People press a pocket stapler on its nose, so the steel lever's front end needs a smooth cover that also hides a rivet. Sizes in mm; x = 0 is the front end of the lever's flat top, z = 0 that top's face, x forward.

- Lever: 14.6 wide outside, 13.0 inside, sheet 0.8. Its shoulders have a 2.4 radius, and its sides lean in 13° above z = −4. The front edge leans back 21° going down, to z = −10.7.
- Slot in the lever's top: x = −18.1 to −15.4, 4.6 wide, free for a catch.
- Rivet: flush, at x = −8.7.
- Blade: 9.3 wide, hangs inside the lever's front, at about x = −2.5.
- Magazine: at full stroke its front, 10.8 wide, rises inside to z = −4.2, and a part 8.2 wide to z = −2.2, all behind x = −1.
- Thumb: 100 N down at about x = −5.
- It goes on from the front, without tools, and must stay on. 500,000 a year.

The thumb's load should go straight into steel, so the cap's pad lies on the lever's top and is squeezed there. Its underside rises 0.6° to the rear, for the mould, which leaves 0.05 mm under the thumb; the pad bends that far at about 25 N, and the steel takes the rest. ABS is then strong enough, moulds with a glossy face, and gives where it must snap.

The pad is 10 mm wide and reaches 19 mm back, over the rivet. A tooth beneath it hangs 0.6 mm into the lever's slot: the ramp on its rear side rides up over the lever's edge, and its upright front face stops the cap from coming off. Lifting the 2.2 mm pad by 0.6 mm over 15.5 mm strains it by 1.5 × 2.2 × 0.6 / 15.5², about 0.8 %.

Two arms reach 10.6 mm inside the lever and steady the cap sideways. They stand 9.8 mm apart, clear of the blade. Below them the hollow nose is 11.4 mm wide inside, 0.3 mm a side more than the magazine. The arms' outsides lean in with the lever's sides. At their roots, at z = −3.4, they stand 6.27 mm from the middle, and the steel's inside is at 6.34 mm, which leaves 0.07 mm a side for paint and play. Outsides only 0.12 mm further out would overlap the steel by 0.05 mm a side.

The joint follows the lever's 21° edge and is also the mould's parting. The nose's front and lower side walls are 1.6 mm, with 0.6° draft. A low raised strip runs along the top.

CAD program (FreeCAD, mm):

```python
"""Nose cap. The hollow nose, the springy thumb pad over the lever, and two arms inside it. x = 0 is the end of the lever's flat, z = 0 its face."""

from math import radians, sin, tan

import FreeCAD as App
import Part
from FreeCAD import Vector

SIDE_PLAY = 0.1
DRAFT = 0.6  # of the mouldings
STAPLE_W = 9.4
MAG_T = 0.6
CHANNEL_HALF = STAPLE_W / 2 + 0.1  # takes No. 10 staples
MAG_HALF = CHANNEL_HALF + MAG_T
BASE_T = 0.8
BASE_HALF = MAG_HALF + SIDE_PLAY + BASE_T
LEVER_T, SHOULDER_R, LEAN, LEAN_DOWN = 0.8, 2.4, 13, 4.0  # the sides lean in below the shoulders
LEVER_HALF = BASE_HALF + SIDE_PLAY + 0.1 + LEVER_T  # with room for paint
RAKE = 21  # of the lever's front edge, off the upright
CAP_TOP, CAP_BOTTOM, CAP_TIP, CAP_RAKE, CAP_R = 2.2, -10.7, 8.0, 27, 3.2
STRIP_HALF, STRIP_H, STRIP_END = 3, 0.2, 6.3  # a raised strip along the top
CAP_WALL = 1.6
PAD_L, PAD_HALF, PAD_RAMP, PAD_EDGE = 19.0, 5, 3.5, 1.1
ARM_L, ARM_IN, ARM_DOWN = 10.6, 4.9, 3.6
TOOTH_X, TOOTH_L, TOOTH_W, TOOTH_H = -15.5, 2.2, 3.6, 0.6  # under the pad, snaps into a slot in the lever's top


def rounded(corners, x):
    """The wire of an outline (y, z, radius) on the raked plane through x."""
    points = [Vector(x + c[1] * tan(radians(RAKE)), c[0], c[1]) for c in corners]
    ends, arcs = [], []
    for i, (y, z, *radius) in enumerate(corners):
        p = points[i]
        if radius:
            r = radius[0]
            back = (points[i - 1] - p).normalize()
            ahead = (points[(i + 1) % len(points)] - p).normalize()
            half_angle = back.getAngle(ahead) / 2
            reach = r / tan(half_angle)
            start, end = p + back * reach, p + ahead * reach
            middle = p + (back + ahead).normalize() * (r / sin(half_angle) - r)
            ends.append((start, end))
            arcs.append(Part.Arc(start, middle, end).toShape())
        else:
            ends.append((p, p))
            arcs.append(None)
    edges = []
    for i, arc in enumerate(arcs):
        if arc:
            edges.append(arc)
        edges.append(Part.LineSegment(ends[i][1], ends[(i + 1) % len(ends)][0]).toShape())
    return Part.Wire(edges)


def shouldered(half, top, bottom, crease, radius, blend):
    """Half a section whose side leans in from the height of the crease up to a round shoulder."""
    return [(half, bottom), (half, crease, blend), (half - (top - crease) * tan(radians(LEAN)), top, radius)]


def whole(half):
    """A section from its half on one side of the upright axis."""
    return half + [(-y, *rest) for y, *rest in reversed(half)]


def drafted(section, length):
    """A body of the cap that starts on the raked joint and shrinks by the draft along x; section(shrink) is its half outline (y, z)."""
    wires = [rounded(whole(section(abs(x) * tan(radians(DRAFT)))), x) for x in (0, length)]
    return Part.makeLoft(wires, True, True)


def plate(corners, half):
    """A plate with a side outline (x, z), reaching half its width to each side."""
    points = [Vector(x, -half, z) for x, z in corners]
    return Part.Face(Part.makePolygon(points + points[:1])).extrude(Vector(0, 2 * half, 0))


def crown(s):
    return shouldered(LEVER_HALF - s, CAP_TOP - s, CAP_BOTTOM + s, -LEAN_DOWN, CAP_R, blend=0.5)


def strip(s):
    return [(STRIP_HALF - s, CAP_TOP - 1 + s), (STRIP_HALF - s, CAP_TOP + STRIP_H - s)]


def beyond_front(offset=0):
    """A block that takes away all that lies ahead of the cap's front."""
    block = Part.makeBox(30, 60, 60, Vector(offset, -30, -30))
    block.Placement = App.Placement(Vector(CAP_TIP, 0, CAP_TOP), App.Rotation(Vector(0, 1, 0), CAP_RAKE))
    return block


def cap_nose():
    """The outside of the cap ahead of the joint."""
    front_bottom = Vector(CAP_TIP - (CAP_TOP - CAP_BOTTOM) * tan(radians(CAP_RAKE)), 0, CAP_BOTTOM)
    nose = drafted(crown, CAP_TIP + 1).cut(beyond_front())
    edge = min(nose.Edges, key=lambda e: (e.CenterOfMass - front_bottom).Length)
    nose = nose.makeFillet(1.3, [edge])
    return nose.fuse(drafted(strip, STRIP_END - CAP_TOP * tan(radians(RAKE))))


# The arms clear the lever's leaning sides by 0.07 a side at their roots
arm_out, wall, lean = LEVER_HALF - LEVER_T - 0.18, LEVER_HALF - CAP_WALL, tan(radians(LEAN))


def low_room(s):
    return [(wall - s, CAP_BOTTOM - 1), (wall - s, -ARM_DOWN - s, 0.4)]


def room_between_arms():
    """One side of the room between the arms, from behind them to the tip; its side and ceiling close in by the draft."""
    start = -ARM_L - 2
    s = start * tan(radians(DRAFT))
    corners = [(-1, -ARM_DOWN - 1), (ARM_IN - s, -ARM_DOWN - 1), (ARM_IN - s, -s, 0.6), (-1, -s)]
    length = CAP_TIP - start
    shrink = length * tan(radians(DRAFT))
    return Part.Face(rounded(corners, start)).extrude(Vector(length - shrink * tan(radians(RAKE)), -shrink, -shrink))


def plug(s):
    return [(arm_out - (0.2 + s) * lean - s, 0.2 - ARM_DOWN + s), (arm_out - (ARM_DOWN - LEVER_T) * lean - s, -LEVER_T - 0.02 - s, SHOULDER_R - LEVER_T + 0.2)]


# the pad's underside carries on the slope of the room's ceiling
slope = tan(radians(DRAFT)) / (1 - tan(radians(DRAFT)) * tan(radians(RAKE)))
pad_side = plate(
    [
        (2, -2 * slope),
        (2, CAP_TOP + 1),
        (PAD_RAMP - PAD_L + 2, CAP_TOP + 1),
        (PAD_RAMP - PAD_L, CAP_TOP),
        (-PAD_L, PAD_EDGE),
        (-PAD_L, PAD_L * slope),
    ],
    LEVER_HALF,
)
pad = (
    drafted(crown, -PAD_L - 1)
    .fuse(drafted(strip, -PAD_L - 1))
    .common(drafted(lambda s: [(PAD_HALF - s, -1), (PAD_HALF - s, 2 * CAP_TOP)], -PAD_L - 1))
    .common(pad_side)
)

# the tooth, and a rib that meets the lever's front edge
tooth = plate(
    [(TOOTH_X, 0.5), (TOOTH_X - TOOTH_L, 0.5), (TOOTH_X - TOOTH_L, 0.2), (TOOTH_X - 0.4, -TOOTH_H), (TOOTH_X, -TOOTH_H)],
    TOOTH_W / 2,
)
rib = plate(
    [(0.5 * tan(radians(RAKE)), 0.5), (-TOOTH_H * tan(radians(RAKE)), -TOOTH_H), (CAP_TIP - 2.5, -TOOTH_H), (CAP_TIP - 2.5, 0.5)],
    TOOTH_W / 2,
)

room_side = room_between_arms()
room = (
    drafted(low_room, CAP_TIP)
    .multiFuse([room_side, room_side.mirror(Vector(0, 0, 0), Vector(0, 1, 0))])
    .removeSplitter()
    .cut(beyond_front(-CAP_WALL))
)

cap = (
    cap_nose()
    .fuse(drafted(plug, -ARM_L))
    .cut(room)
    .multiFuse([pad, tooth, rib])
    .removeSplitter()
)

result = cap
Part.show(result)
```
